Design the gear on the driven axle of a toy tractor, 30,000 a year. Measure along the axle from the pinion's axis, which crosses it at 90 degrees. The acetal pinion has 9 teeth of module 0.75, 25 degrees and profile shift +0.2; they lie 4.3 to 7.1 mm from the axle's axis. We want 2:1.

The axle has a 7.6 mm shoulder whose face is at 3 mm. From there to 9 mm its seat is 6.6 mm in diameter with two flats 5.2 apart, and beyond that it is 5 mm round. The housing offers a flat bearing face at 16 mm.

The axle turns at 100 rpm, both ways, with 26 mN m rated and 51 starting. The line fits the gear by pushing it home, and adjusts nothing.

Two faces must place this gear: the shoulder that it is pressed against, and the housing that takes its thrust. So it is one moulding, teeth plus a long sleeve. The sleeve ends at 15.95 mm, and the tooth load closes the last 0.05 mm. The teeth are drawn true with that gap open; closing it adds 2 x 0.05 x sin 63.4° x tan 25° = 0.04 mm to their 0.15 mm of backlash, which the mesh can bear.

It has 18 teeth with a shift of -0.2. They run from 8.8 to 14.1 mm in diameter, which covers nearly all of the pinion's face. Starting torque puts 51 / 5.7 = 9 N on them at their mean radius. PA6 makes an unlike pair with the acetal pinion.

The torque comes out through the two flats. The bore grips the seat by 0.05 mm over 5.6 mm, behind a short lead-in, and is cored free beyond, so only the part that holds needs a close size. Round the seat, the 9.4 mm sleeve leaves a wall of about 1.4 mm.

CAD program (FreeCAD, mm):

```python
"""Crown gear. A straight bevel; the pinion's axis crosses it at z = 0, and the brief's distances along the axle run toward -z."""

import math
import FreeCAD as App
import Part
from FreeCAD import Vector

PRESS = 0.05
DRAFT = 1
LEAD_IN = 0.4
PAD_AT = 16
SHIFT = 0.2
BEVEL_MODULE, BEVEL_ANGLE, BEVEL_BACKLASH, BEVEL_TEETH, CROWN_TEETH = 0.75, 25, 0.15, 9, 18
CROWN, CROWN_TOE, CROWN_FACE, CROWN_BACK, CROWN_SLEEVE = 14.1, 8.8, 3, 6.2, 9.4  # face and back from the pinion's axis
THRUST_GAP = 0.05  # between the sleeve's end and the housing; the teeth are drawn true with it open, and their own thrust closes it
AXLE_SEAT = 6.6
SEAT_FLATS = 5.2
SEAT_LENGTH = 6


def slope(length, angle=DRAFT):
    return length * math.tan(math.radians(angle))


def polar(radius, angle):
    return radius * math.cos(math.radians(angle)), radius * math.sin(math.radians(angle))


def flatted(diameter, flats, z=0):
    """A circle with two flats, which face along x."""
    r, x = diameter / 2, flats / 2
    y = math.sqrt(r**2 - x**2)
    return Part.Wire([
        Part.Arc(Vector(x, y, z), Vector(0, r, z), Vector(-x, y, z)).toShape(),
        Part.LineSegment(Vector(-x, y, z), Vector(-x, -y, z)).toShape(),
        Part.Arc(Vector(-x, -y, z), Vector(0, -r, z), Vector(x, -y, z)).toShape(),
        Part.LineSegment(Vector(x, -y, z), Vector(x, y, z)).toShape(),
    ])


def half_section(*points):
    """What is revolved about z, as (diameter, height)."""
    corners = [Vector(diameter / 2, 0, z) for diameter, z in points]
    return Part.Face(Part.makePolygon(corners + corners[:1]))


def peg(diameter, start, end, draft=DRAFT):
    """A boss or a cored hole, which narrows from start to end."""
    length = abs(end - start)
    way = Vector(0, 0, math.copysign(1, end - start))
    return Part.makeCone(diameter / 2, diameter / 2 - slope(length, draft), length, Vector(0, 0, start), way)


def seat_room(start, end):
    """It is pressed over the axle's seat until start meets the shoulder; beyond the seat it is cored free."""
    way = math.copysign(1, end - start)
    free = start + way * (SEAT_LENGTH + LEAD_IN)
    rows = [(LEAD_IN, start), (0, start + way * LEAD_IN), (0, start + way * SEAT_LENGTH), (LEAD_IN, free), (LEAD_IN + 2 * slope(abs(end - free)), end)]
    return Part.makeLoft([flatted(AXLE_SEAT - PRESS + wider, SEAT_FLATS - PRESS + wider, z) for wider, z in rows], True, True)


def bevel_teeth(teeth, mates, shift, z):
    """A straight bevel's spherical involutes, cut square to its axis at z from the apex, with a tooth on +x."""
    angle, pitch, cone = math.radians(BEVEL_ANGLE), math.atan2(teeth, mates), math.hypot(teeth, mates) / 2
    base = math.asin(math.sin(pitch) * math.cos(angle))
    root, tip = pitch + math.atan((shift - 1.25) / cone), pitch + math.atan((shift + 1) / cone)
    thickness = math.pi / 2 + 2 * shift * math.tan(angle) - BEVEL_BACKLASH / BEVEL_MODULE / 2

    def involute(lean):
        roll = math.acos(min(math.cos(lean) / math.cos(base), 1))
        return roll / math.sin(base) - math.atan(math.tan(roll) / math.sin(base))

    def flank(lean, tooth, side):
        half = thickness / teeth + involute(pitch) - involute(lean)
        return Vector(*polar(abs(z) * math.tan(lean), 360 * tooth / teeth + side * math.degrees(half)), z)

    def spline(points):
        curve = Part.BSplineCurve()
        curve.interpolate(points)
        return curve.toShape()

    leans, edges = [root + (tip - root) * k / 6 for k in range(7)], []
    for k in range(teeth):
        edges += [
            spline([flank(lean, k, -1) for lean in leans]),
            Part.LineSegment(flank(tip, k, -1), flank(tip, k, 1)).toShape(),
            spline([flank(lean, k, 1) for lean in leans[::-1]]),
            Part.LineSegment(flank(root, k, 1), flank(root, k + 1, -1)).toShape(),
        ]
    return Part.Wire(edges)


end = THRUST_GAP - PAD_AT
teeth = Part.makeLoft([bevel_teeth(CROWN_TEETH, BEVEL_TEETH, -SHIFT, z) for z in (-1, -CROWN_BACK - 1)], True, True)
teeth.rotate(Vector(0, 0, 0), Vector(0, 0, 1), 90)

part = half_section((0, -CROWN_FACE), (CROWN_TOE - 0.4, -CROWN_FACE), (CROWN_TOE, -1.5), (CROWN - 0.2, -1.5), (CROWN, -CROWN_BACK), (0, -CROWN_BACK))
part = part.revolve(Vector(0, 0, 0), Vector(0, 0, 1), 360)
part = part.common(teeth)
part = part.fuse(peg(CROWN_SLEEVE, -CROWN_BACK, end))
part = part.cut(seat_room(-CROWN_FACE, end))

result = part
Part.show(result)
```
